A spraying drone's pilot camera tilts from level to straight down, and needs a housing that a small servo can swing. The camera module is sealed and has a 57.6 mm flange, 4 mm thick, and a 32 mm body reaching 22 mm behind it, backed by a foam pad 4 mm thick when pressed. A ring lamp of 57.6 mm diameter and 6 mm length sits in front, and a flat bezel closes the front with four 2.2 mm tapping screws on a 67 mm circle. The servo's horn faces sideways, 14.5 mm from the camera's centre plane, with two M2.5 threads 12 mm apart across the tilt axis. The fixed mount ends in a curve of 11.4 mm radius round that axis. The servo gives 0.1 N m continuously; module and lamp weigh 38 g. A 2.5 mm lead must get out. Rain, dust and spray reach it. Make 60 a year.

The stack of pad, module and lamp sets the depth: 4 + 22 + 4 + 6 = 36 mm, plus a 4 mm back wall. The front 10 mm is bored to 58 mm and the rest to 55 mm, so the module's flange rests on a 1.5 mm shoulder and the bezel traps everything against the foam.

Outside, the can is 62 mm across. Its axis hangs 43 mm below the tilt axis, which puts its surface 12 mm away and clears the mount's 11.4 mm curve by 0.6 mm at every angle. Housing and contents weigh about 80 g, so straight down they ask for 0.08 x 9.81 x 0.043 = 0.034 N m, a third of what the servo can hold.

One 5 mm thick arm rises to the horn and takes its two screws. Four 6 mm bosses outside the can carry the bezel screws, which keeps the bore clear. A 4 mm hole in the side lets out the lead. That leaves a gap of 0.75 mm round the 2.5 mm lead, which is filled with silicone sealant at assembly. Rain and spray still get past the bezel, and a closed can would collect them, so a 4 mm hole drains it through the bottom. Its centre lies 11 mm behind the front, so that it cuts 1 mm into the shoulder: level, it empties the bore, and straight down, it also takes the water that lies on the module's flange. Can, arm and bosses print as one PA12 piece.

The model, in CadQuery:

```python
"""Camera housing, drawn level: x points forward and z up. The origin lies on the camera's centre plane, 59 mm above the tilt axis and 20 mm behind it."""

import math
import cadquery as cq

BOOM_X = 20
TILT_Z = -59
CAMERA_Z = -102
CAMERA_D = 62
CAMERA_X = (7, 47)
BEZEL_R = 33.5
CAMERA_LEAD = (27, CAMERA_Z + 10)
HORN_FACE = 14.5
TILT_ARM_T = 5
HORN_SCREWS = [(x, 0) for x in (-6, 6)]

BEZEL_SCREWS = [(BEZEL_R * math.cos(math.radians(a)), BEZEL_R * math.sin(math.radians(a))) for a in (45, 135, 225, 315)]

(x0, x1), r = CAMERA_X, CAMERA_D / 2
front = cq.Workplane("YZ", origin=(x1, 0, CAMERA_Z))
horn = cq.Workplane("XZ", origin=(BOOM_X, HORN_FACE, TILT_Z))

piece = front.circle(r).extrude(x0 - x1).faces("<X").edges().fillet(7)
arm = cq.Workplane("XY", origin=(BOOM_X, HORN_FACE, CAMERA_Z + 20)).box(
    18, TILT_ARM_T, TILT_Z - CAMERA_Z - 20, centered=(True, False, False)
)
piece = (
    piece.union(arm)
    .union(horn.circle(18 / 2).extrude(-TILT_ARM_T))
    .union(front.pushPoints(BEZEL_SCREWS).circle(6 / 2).extrude(-10))
    .cut(front.circle((CAMERA_D - 4) / 2).extrude(-10))
    .cut(front.circle((CAMERA_D - 7) / 2).extrude(-(x1 - x0 - 4)))
    .cut(front.pushPoints(BEZEL_SCREWS).circle(1.75 / 2).extrude(-7))
    .cut(horn.pushPoints(HORN_SCREWS).circle(2.9 / 2).extrude(-TILT_ARM_T))
)

lead = cq.Workplane("XZ", origin=(CAMERA_LEAD[0], 20, CAMERA_LEAD[1])).circle(4 / 2).extrude(-15)
# drain, 1 mm into the shoulder so that no water stays on the flange
drain = cq.Workplane("XY", origin=(x1 - 11, 0, CAMERA_Z)).circle(4 / 2).extrude(-(r + 1))

result = piece.cut(lead).cut(drain)
```
